A tape feeder is built between two side walls, and this is the right-hand one. Heights count from the feeder plate it stands on, lengths from the stop bar's front face, forward positive.

A 12 mm high foot runs between the walls from 0 to 323. Just behind the stop bar's face a socket strip lies on the bar, its top at 40 and the heads of its screws at 45, and the wall must pass over them. The tape's track lies at 173 high, from 388 to −38. A plate for sprocket and cutter, its top at 167, runs from −198 to −382 and carries about 1.5 kg. The aluminium tape guide on it, from −200 to −306, is 56 mm wide and lies on the walls' top edges too. At the front a scrap cup stands at 113 high, from 394 to 440.

Foot, track, plate and cup are steel. They are 50 mm wide, except the cup, which covers the walls too. A 25 mm steel tube for spent tape also runs along this wall's inner face, its middle falling from 192 high at −198 to 52 at 294. The cutter's force stays within its own plate. Sixty a year.

The wall ties foot, track, nose and cup together, so one flat profile does the work of several brackets. It is laser-cut from 3 mm DC01, and the other steel pieces are welded to it.

The lower edge stands on the feeder plate from 2 to 297 mm ahead of the stop bar. Behind that it steps up and clears the socket strip by 6 mm, and a screw's head by about 1.7 where the feeder sits over one. From there the nose reaches back 382 mm. It is 104 mm deep at 158 mm behind the bar and tapers to 39 at the tip. With 15 N out there the bending is at most 15 × 0.38 = 5.7 N m, about 1 MPa even if this wall carries it alone.

The top edge stands 1 mm above the track. Behind the track it drops to 167, level with the plate, so that the tape guide lies flat on both. In front a ledge at 113 mm carries the cup.

The part in OpenSCAD (millimetres):

```openscad
// Tape feeder right side, drawn where it stands in the machine: the feeder plate's top is z = 682, the stop bar's front face y = -678, and forward is -y.

$fn = 96;

function pm(half, middle = 0) = [middle - half, middle + half];

function row(middle, pitch, count) = [for (k = [0 : count - 1]) middle + (k - (count - 1) / 2) * pitch];

BAY_X = -24;
FEEDER_Z = 682;
SLOT_X = row(BAY_X, 20, 34);
FEEDER_X = [for (k = [0 : len(SLOT_X) - 2]) SLOT_X[k] + 10];
DATUM_Y = [-678, -662];
STRIP_TOP = FEEDER_Z + 40;
TAPE_MIDDLE = FEEDER_X[18];
TAPE_T = 3;
TAPE_Z = 855;
TAPE_FRONT = -1066;
TRACK_END = -640;
NOSE_Y = [-480, -296];
NOSE_Z = [843, 849];
TAPE_X = pm(28, TAPE_MIDDLE);
TAPE_IN = pm(28 - TAPE_T, TAPE_MIDDLE);
CUP_Y = [-1118, -1072];
CUP_HIGH = [795, 838];

function xy(c) = [c[0], c[1]];
function unit(v) = v / norm(v);

// The arc of radius r that rounds corner p between its neighbours a and b.
function corner_arc(a, p, b, r) =
    let (
        u = unit(a - p),
        v = unit(b - p),
        half = acos(u * v) / 2,
        centre = p + unit(u + v) * r / sin(half),
        start = p + u * r / tan(half) - centre,
        from = atan2(start[1], start[0]),
        turn = sign(u[1] * v[0] - u[0] * v[1]) * (180 - 2 * half),
        steps = max(2, ceil($fn * abs(turn) / 360))
    )
    [for (i = [0 : steps]) centre + r * [cos(from + turn * i / steps), sin(from + turn * i / steps)]];

// A face through corners [u, v] or [u, v, radius].
module outline_face(corners) {
    n = len(corners);
    polygon([
        for (i = [0 : n - 1])
            let (c = corners[i])
            each len(c) > 2
                ? corner_arc(xy(corners[(i + n - 1) % n]), xy(c), xy(corners[(i + 1) % n]), c[2])
                : [c]
    ]);
}

// An outline drawn in y, z and extruded along x between the span's limits.
module slab(span, outline) {
    translate([span[0], 0, 0])
        rotate([90, 0, 90])
            linear_extrude(height = span[1] - span[0])
                outline_face(outline);
}

// A side plate's outline.
function tape_side(front) =
    let (heel = -975, toe = DATUM_Y[0] - 2, rim = TAPE_Z + 1)
    [
        [heel, FEEDER_Z],
        [heel, 752],
        each front,
        [CUP_Y[0], CUP_HIGH[0]],
        [TAPE_FRONT, CUP_HIGH[0]],
        [TAPE_FRONT, rim, 16],
        [TRACK_END, rim, 14],
        [TRACK_END + 20, NOSE_Z[1], 14],
        [NOSE_Y[1], NOSE_Z[1]],
        [NOSE_Y[1], 810, 10],
        [-520, 745, 20],
        [toe, STRIP_TOP + 6, 3],
        [toe, FEEDER_Z]
    ];

slab([TAPE_IN[1], TAPE_X[1]], tape_side([[CUP_Y[0], 752, 3]]));
```
